Design the block that guides the upright ram of a 25 kN crimping press, a ground 35 mm shaft with 14 mm of travel, and keeps it from turning by a keyway in its back, 6 mm wide and 3 mm deep, which always spans height 281 mm above the bench. The block joins two side plates 52 mm apart, centred on the ram and free to be drilled to suit; below it a tool seat rises to height 236.5, above it a ring comes down to 323.5, an air cylinder swings to 57 mm behind the ram's axis, and a guard rail lies against its front, 42 mm before that axis, with M3 screws at heights 262, 282 and 302. A terminal in an outer nest puts the 25 kN 9.5 mm off the axis, wire scraps and dust fall about, two people lift the press, and 300 blocks are needed a year.

The off-centre crimp decides the guiding: 25 kN x 9.5 mm = 238 N m tries to tilt the ram.

- **Bushes:** two, each 30 mm long, sit with their centres 45 mm apart in an 80 mm high block. Each takes 238 / 0.045 = 5.3 kN, or 5 N/mm². Their 39 mm seats are one through bore, cut in one pass, so they line up.
- **Plates:** four 8 mm dowels, 62 mm apart in height, pass the couple on at 1.9 kN each, 38 N/mm² in shear. Four M8 screws only clamp.
- **Key:** a cross bore from the rear takes a 6 mm pin into the ram's keyway. An M10 thread behind it holds a clamping screw.
- **Dirt:** a 47 mm recess, 4 mm deep, holds a felt wiper at the foot.

Milled 6061-T6 weighs about 0.8 kg, against 2.2 kg in steel, and these loads allow it.

CAD program (OpenSCAD, mm):

```openscad
// Guide block. Its origin lies on the ram's axis at the block's foot, 241 mm above the bench; y runs to the rear.
// GUIDE_SCREWS and GUIDE_DOWELS are [y, z], counted from the middle of the press's base and from the bench.

$fn = 96;

RIGHT = [1, 0, 0];
BACK = [0, 1, 0];
FRONT = [0, -1, 0];
UP = [0, 0, 1];
HANDS = [-1, 1];  // left, right
PITCH = [[3, 0.5], [4, 0.7], [8, 1.25], [10, 1.5]];
EDGE = 0.5;
BASE_L = 260;
GAP = 52;
INNER = GAP / 2;
FRONT_Y = -BASE_L / 2;
RAM_Y = -88;
GUIDE_Z = 241;
GUIDE_H = 80;
GUIDE_REAR = -36;
GUIDE_SCREWS = [[-47, 267], [-47, 294]];
GUIDE_DOWELS = [[-47, 249], [-47, 311]];
GUIDE_DOWEL_D = 8;
BLOCK_THREAD_L = 17;
RAIL_THREAD_L = 8.5;
RAM_D = 35;
RAM_BUSH_D = 39;
RAM_KEY_D = 6;
RAM_KEY_L = 15;
RAM_KEY_IN = 2.5;
RAM_KEY_HEAD_D = 8;
RAM_KEY_HEAD_L = 11;
RAM_KEY_SCREW = 10;
RAM_KEY_SEAT = RAM_D / 2 - RAM_KEY_IN + RAM_KEY_L;  // from the ram's axis
WIPER_D = 47;
WIPER_H = 4;  // oiled felt ring DIN 5419, squeezed from 5
WIPER_SCREWS = [for (sx = HANDS, sy = HANDS) [sx * 19, sy * 33]];
RAIL_HOLES = [20, 40, 60, 80];
RAIL_TOP = 222;
UPPER_RAIL_SCREWS = [for (i = [1:3]) RAIL_TOP + RAIL_HOLES[i]];

eps = 0.01;

function core_size(d) = round((d - lookup(d, PITCH) + 0.01) * 10) / 10;

// Turns z to run that way from the point.
module facing(point, way) {
    translate(point)
        rotate([0, acos(way[2]), atan2(way[1], way[0])])
            children();
}

// Flat-bottomed hole from a point on a face; lead is its overlap in front of the face.
module bore(point, way, d, depth, lead = eps) {
    facing(point, way)
        translate([0, 0, -lead])
            cylinder(d = d, h = depth + lead);
}

// Blind hole that ends in the drill's point.
module drill(point, way, d, depth) {
    facing(point, way)
        rotate_extrude()
            polygon([
                [0, -eps],
                [d / 2, -eps],
                [d / 2, depth],
                [0, depth + d / 2 / tan(118 / 2)]
            ]);
}

// Blind thread; the core hole runs three pitches further.
module tap(point, way, d, depth) {
    drill(point, way, core_size(d), depth + 3 * lookup(d, PITCH));
    bore(point, way, d, depth);
}

// Bore for the ram's two bushes, chamfered at both ends, with the wiper's seat below.
module ram_bore() {
    r = RAM_BUSH_D / 2;
    rotate_extrude($fn = 192)
        polygon([
            [0, -eps],
            [WIPER_D / 2, -eps],
            [WIPER_D / 2, WIPER_H],
            [r + EDGE, WIPER_H],
            [r, WIPER_H + EDGE],
            [r, GUIDE_H - EDGE],
            [r + EDGE + eps, GUIDE_H + eps],
            [0, GUIDE_H + eps]
        ]);
}

module guide() {
    difference() {
        translate([-INNER, FRONT_Y - RAM_Y, 0])
            cube([GAP, GUIDE_REAR - FRONT_Y, GUIDE_H]);

        ram_bore();

        for (p = WIPER_SCREWS)
            tap([p[0], p[1], 0], UP, 4, 9);

        for (hand = HANDS, p = GUIDE_SCREWS)
            tap([hand * INNER, p[0] - RAM_Y, p[1] - GUIDE_Z], [-hand, 0, 0], 8, BLOCK_THREAD_L);

        for (p = GUIDE_DOWELS)
            bore([-INNER, p[0] - RAM_Y, p[1] - GUIDE_Z], RIGHT, GUIDE_DOWEL_D, GAP + eps);

        bore([0, 0, GUIDE_H / 2], BACK, RAM_KEY_D, RAM_KEY_SEAT + 1);
        bore([0, RAM_KEY_SEAT, GUIDE_H / 2], BACK, RAM_KEY_HEAD_D, RAM_KEY_HEAD_L, lead = 0);

        // a set screw clamps the key pin on its seat
        tap([0, GUIDE_REAR - RAM_Y, GUIDE_H / 2], FRONT, RAM_KEY_SCREW, 13);

        for (z = UPPER_RAIL_SCREWS)
            tap([0, FRONT_Y - RAM_Y, z - GUIDE_Z], BACK, 3, RAIL_THREAD_L);
    }
}

guide();
```
